At the shoulder of a painting robot, twelve M16 bolts on a 250 mm circle hold the arm to its gearbox. They are reached through a round opening in the side of the arm casting, which also gives access to a cable clamp. That opening needs a lid.

Datum is the opening's centre. It is 284 mm across, in a milled land 332 mm across, with eight M6 threads, 10.5 mm deep, equally spaced on a 310 mm circle. A gasket takes up 1.3 mm under the lid. Outside, a fabric cover hangs 20 mm from the land; a small tab of hook tape, 30 mm wide, is glued to the lid's middle to hold it.

The arm swings at 160°/s, and the space inside is kept 50 Pa above a solvent-laden booth. 150 a year.

A plain disc does it. The diameter is 332 mm, the same as the land, so that no edge stands out under the fabric. Thickness is 6 mm: with the gasket and low screw heads the stack is about 11 mm high, inside the 20 mm allowed.

The overpressure pushes with only 50 × 0.063 = 3 N. The plate's real work is to press the gasket evenly between screws 119 mm apart, and 6 mm is stiff enough to do that without ribs. Those would also rub the cloth.

The lid travels with the arm, so aluminium is worth having: 6061-T6 brings it to 1.4 kg, where steel would be 4. Its bare, flat middle is a good surface for the glued tab.

Eight 6.6 mm holes complete the part. The laser cuts rim and holes in one run, and the disc fits in any of eight positions.

The model, in OpenSCAD:

```openscad
// Shoulder cover.

$fn = 96;

SHOULDER_WINDOW = 284;
LAND = 24;
COVER_T = 6;
CLEARANCE = 6.6;  // M6, ISO 273 medium

count = 8;
pcd = SHOULDER_WINDOW + LAND + 2;
eps = 0.4;

module cover() {
    difference() {
        cylinder(h = COVER_T, d = SHOULDER_WINDOW + 2 * LAND, $fn = 360);

        // Clearance holes for the screws
        for (k = [0 : count - 1])
            rotate([0, 0, 180 / count + 360 * k / count])
                translate([pcd / 2, 0, -eps])
                    cylinder(h = COVER_T + 2 * eps, d = CLEARANCE);
    }
}

cover();
```
